Two of these posts carry the swinging arms of a wall lamp, so 4,000 are made a year; they show, and should look like brass. The foot stands on a flat box front, and the upright pivot line crosses the post's axis 20 mm out. Call "outward" the way the arm leaves along that line. An M10 x 1 threaded tube enters the foot 9 mm deep, 3 mm off the axis on the inward side, bringing a 5.1 x 3.1 mm cord that must reach the pivot line. A fixed spindle with a 9.44 mm seat comes from the inward side and must be held without turning; the seat ends 1.4 mm past the axis. There a 0.5 mm washer, 9.9 across, lies on it, and a 9.525 mm tube turns above. A stop key with a 4.45 mm round body goes in from the foot, 6.2 mm outward of the axis, to reach that tube. The spindle loads the post with about 155 N along its axis.

Everything here is a hole from the foot or a hole across, so the post is turned from 19.05 mm brass C360 bar, 28 long, then cross-drilled, reamed and lacquered.

The cross bore is reamed to 9.4, which grips the 9.44 seat by 0.04. From 1.4 mm past the axis it opens to 10. That counterbore hides the last 7.6 mm of the turning tube, with 0.24 clear all round.

The foot is tapped M10 x 1 for 10.5 mm, 3 mm off centre as the tube requires, and a 6.5 passage carries on to the pivot line for the cord. On the other side a 4.5 hole takes the key. Between that hole and the thread 1.95 mm of brass remains, and outside it about 1.1. The hole is open at the foot, so the box front shuts the key in and no screw is needed. The outer end has a 0.5 chamfer.

The model, in FreeCAD:

```python
"""Post. Its foot on z = 0; the arm enters from +y."""

from math import radians, tan

import FreeCAD as App
import Part
from FreeCAD import Vector

CHAMFER = 0.5
POST_D = 19.05
POST_L = 28
PIVOT = 20
CORD_Z = -3
PASSAGE_D = 6.5
NIPPLE_D = 10
NIPPLE_IN = 9
NIPPLE_TAP, NIPPLE_DRILL = NIPPLE_IN + 1.5, NIPPLE_IN + 3
SEAT_BORE = 9.4
RECESS_D = 10
SHOULDER = 1.4
STOP_D = 4.5
STOP_Z = 6.2


def drilled(d, depth):
    """The room of a hole with the drill's point, up from z = 0."""
    bore = Part.makeCylinder(d / 2, depth)
    point = Part.makeCone(d / 2, 0, d / 2 / tan(radians(59)), Vector(0, 0, depth))
    return bore.fuse(point)


cord = Vector(0, CORD_Z, 0)
stop = Vector(0, STOP_Z, 0)
seat = Vector(0, SHOULDER, PIVOT)
along_y = Vector(0, 1, 0)

post = Part.makeCylinder(POST_D / 2, POST_L)
top_edges = [e for e in post.Edges if e.BoundBox.ZMin > POST_L / 2]
post = post.makeChamfer(CHAMFER, top_edges)

post = post.cut(Part.makeCylinder(NIPPLE_D / 2, NIPPLE_TAP, cord))
post = post.cut(drilled(NIPPLE_D - 1, NIPPLE_DRILL).translated(cord))
post = post.cut(Part.makeCylinder(PASSAGE_D / 2, PIVOT, cord))
post = post.cut(Part.makeCylinder(STOP_D / 2, PIVOT, stop))
post = post.cut(Part.makeCylinder(SEAT_BORE / 2, 2 * POST_D, seat - along_y * POST_D, along_y))
post = post.cut(Part.makeCylinder(RECESS_D / 2, POST_D, seat, along_y))

result = post
Part.show(result)
```
